Inside a robot's spring balancer, a 50 mm rod slides through the end cover, in a bush 55 mm outside and 60 mm long. Design the piece that holds this bush in the cover's 70 mm bore, 30 mm deep, and centres the ends of three nested springs with inside diameters of 184, 132 and 94 mm. Counted inward from the cover's inner face, the springs end at 0, 6 and 12 mm; the middle and inner ones push with up to 13.5 kN together, and the outer one bears on the cover. The can round them has a 244 mm bore and the outer spring is 232 mm across. Yearly need: 3,000.

Every surface is round and on one axis, so the guide is turned from C45, with bush seat, spring steps and shank true to each other.

The bush is twice as long as the cover is thick. The guide therefore reaches 30 mm into the can as well, and supports the bush over all its 60 mm.

Three steps of 180, 128 and 90 mm fit inside the springs with 2 mm to spare all round. Without them the outer spring could shift 6 mm and rub on the can. The step faces at 6 and 12 mm are the seats of the middle and inner springs.

Their 13.5 kN presses the 180 mm flange flat against the cover. The 70.03 mm shank has 0.03 mm of interference in its bore and only has to hold the guide central. Round the bush it leaves a 7.5 mm wall.

The part in build123d (millimetres):

```python
"""Rod guide. z = 0 is the cover's inner face; +z runs out through the cover, -z into the can."""

import math
from collections import namedtuple
from build123d import *

Ring = namedtuple("Ring", "bore outside width")
LEAD_IN = 0.5
CAN_COVER = 30
GUIDE_SEAT = 70
ROD_D = 50
OUTER_GUIDE, SPRING_GUIDE, CORE_GUIDE, SPRING_STEP = 180, 128, 90, 6  # each step centres the end of one spring
ROD_BUSH = Ring(ROD_D, 55, 60)
GUIDE_TIGHT = 0.03
FEATURES = []


def note(kind, label, plane, **sizes):
    FEATURES.append(dict(kind=kind, label=label, plane=plane, **sizes))


def outline(corners):
    """A face as it is, from a diameter, or through corners (x, y) and rounded corners (x, y, r)."""
    if isinstance(corners, Face):
        return corners
    if not isinstance(corners, (list, tuple)):
        return Face(Wire.make_circle(corners / 2))
    points, turns = [Vector(*c[:2]) for c in corners], []
    for k, corner in enumerate(corners):
        p = points[k]
        a, b = (points[k - 1] - p).normalized(), (points[(k + 1) % len(points)] - p).normalized()
        r, half = corner[2] if len(corner) > 2 else 0, math.radians(a.get_angle(b)) / 2
        turns.append((p + a * r / math.tan(half), p + (a + b).normalized() * (r / math.sin(half) - r), p + b * r / math.tan(half)) if r else (p,))
    edges = []
    for turn, following in zip(turns, turns[1:] + turns[:1]):
        edges += [Edge.make_three_point_arc(*turn)] if len(turn) > 1 else []
        edges.append(Edge.make_line(turn[-1], following[0]))
    face = Face(Wire(edges))
    return face if face.normal_at().Z > 0 else -face


def turned(profile, ground=()):
    """A turned body about Z; ground lists the diameters that are ground to size."""
    revolve(Plane.XZ * outline(profile), Axis.Z)
    note("turned", "body", Plane.XY, profile=profile, ground=ground)


def stepped(outside, inside=()):
    """The profile of outside and inside steps (diameter, from, to), with a lead-in on every outer edge."""
    points = [(d / 2, z) for d, *ends in outside for z in ends]
    points += [(d / 2, z) for d, *ends in inside[::-1] for z in ends[::-1]] or [(0, outside[-1][2]), (0, outside[0][1])]
    profile = []
    for k, (r, z) in enumerate(points):
        back, on = (Vector(*points[(k + n) % len(points)]) - Vector(r, z) for n in (-1, 1))
        edge = r > 0 and on.cross(back).Z > 0 and min(back.length, on.length) > 2 * LEAD_IN
        profile += [(r + LEAD_IN * v.X / v.length, z + LEAD_IN * v.Y / v.length) for v in (back, on)] if edge else [(r, z)]
    return profile


start = CAN_COVER - ROD_BUSH.width
with BuildPart() as guide:
    turned(stepped([(CORE_GUIDE, start, -2 * SPRING_STEP), (SPRING_GUIDE, -2 * SPRING_STEP, -SPRING_STEP), (OUTER_GUIDE, -SPRING_STEP, 0),
                    (GUIDE_SEAT + GUIDE_TIGHT, 0, CAN_COVER)],
                   [(ROD_BUSH.outside, start, CAN_COVER)]))

result = guide.part
```
